Cables pass through the middle of a greased, hollow reducer in a robot joint. A duct must keep grease and cables apart. Depths are measured from the reducer's output face, inward.
- It turns with the output, which has a recess 106 mm across and 10 mm deep, with four M5 threads on 91 mm in its floor.
- Beyond the recess the output's bore is 75 mm; grease must not pass here.
- From 77 to 145 mm a gear with a 78 mm bore spins around the duct at up to 800 rpm.
- A lip seal for a 75 mm shaft sits in the fixed housing from 146 to 156 mm. The joint turns at 16 rpm.
- Behind it the housing's hole is 80 mm.
- The harness is up to 27 mm across, and connectors must be threaded through.
- 120 a year.

The seal's lip needs a round, hard-wearing surface, so the duct is C45 steel, turned from hollow bar. Its outside is 74.96 mm from flange to tip. That one diameter fits the reducer's bore, clears the spinning gear by 1.5 mm and carries the lip. Merely turned, though, it wouldn't last or seal there: plain C45 has some 200 HB where the lip wants 45 HRC, and the tool leaves a fine spiral that can pump grease past it. So the last 14 mm are induction-hardened to at least 45 HRC and then plunge-ground to Ra 0.2 to 0.8 µm.

I bore it to 65 mm, which leaves a 5 mm wall and plenty of room for plugs. The tube ends 158 mm deep, just past the seal. A 4 mm flange of 104 mm lies in the recess and takes the four M5 screws.

Grease could still creep along the reducer's bore, so an O-ring sits in a groove around the duct, 20 mm inside the output. The wall is 2.6 mm there, enough because the duct carries no load. Both mouths have 1.5 mm chamfers, which spare the cables. Outside, the tip must also lead the duct into the seal, and there the same chamfer would be too steep and too small: at 45° it comes down to 72 mm, where a seal for a 75 mm shaft asks for 70.5 mm at 30° or less, or its lip may fold. So the outer chamfer at the tip is 3.9 mm long and 2.2 mm high, and comes down to 70.5 mm at just under 30°. It starts 154 mm deep, clear of the lip, which runs at 148 mm.

The part in CadQuery (millimetres):

```python
"""Cable duct. Leads the harness through a main reducer and its grease.
z = 0 lies 84 mm inward of the output's face, and z points inward."""

import cadquery as cq

FIT = 0.04
CLEARANCE = {3: 3.4, 4: 4.5, 5: 5.5, 6: 6.6, 8: 9, 10: 11, 12: 13.5, 16: 17.5, 20: 22}  # ISO 273
CORD_SEAT = 2.4
MAIN_REACH = 84
MAIN_BORE = 75
DUCT_BORE = 65
DUCT_FLANGE_D = 104
DUCT_FLANGE_T = 4
DUCT_PCD = 91
DUCT_SUNK = 10
DUCT_END = 74  # the last 14 are induction-hardened to at least 45 HRC and plunge-ground to Ra 0.2 to 0.8, for the seal's lip
LEAD_IN_D, LEAD_IN_L = 70.5, 3.9  # the tip's outer chamfer, just under 30 degrees, spreads the seal's lip
DUCT_RING_Z = DUCT_SUNK + 10 - MAIN_REACH


def groove_in(d, floor_d, z, width):
    """The corners of an O-ring's groove, for a turned profile."""
    return [(d, z - width / 2), (floor_d, z - width / 2), (floor_d, z + width / 2), (d, z + width / 2)]


seat = DUCT_SUNK - MAIN_REACH
mouth, d = seat - DUCT_FLANGE_T, MAIN_BORE - FIT
groove = groove_in(d, MAIN_BORE - 2 * CORD_SEAT, DUCT_RING_Z, 4)

# corners (diameter, z)
profile = [
    (DUCT_BORE, mouth + 1.5),
    (DUCT_BORE + 2 * 1.5, mouth),
    (DUCT_FLANGE_D - 2 * 0.5, mouth),
    (DUCT_FLANGE_D, mouth + 0.5),
    (DUCT_FLANGE_D, seat),
    (d, seat),
    *groove,
    (d, DUCT_END - LEAD_IN_L),
    (LEAD_IN_D, DUCT_END),
    (DUCT_BORE + 2 * 1.5, DUCT_END),
    (DUCT_BORE, DUCT_END - 1.5),
]
duct = (
    cq.Workplane("XZ")
    .polyline([(diameter / 2, z) for diameter, z in profile])
    .close()
    .revolve(360, (0, 0, 0), (0, 1, 0))
)

screw_holes = (
    cq.Workplane("XY", origin=(0, 0, mouth))
    .polarArray(DUCT_PCD / 2, 0, 360, 4)
    .circle(CLEARANCE[5] / 2)
    .extrude(DUCT_FLANGE_T)
)

result = duct.cut(screw_holes)
```
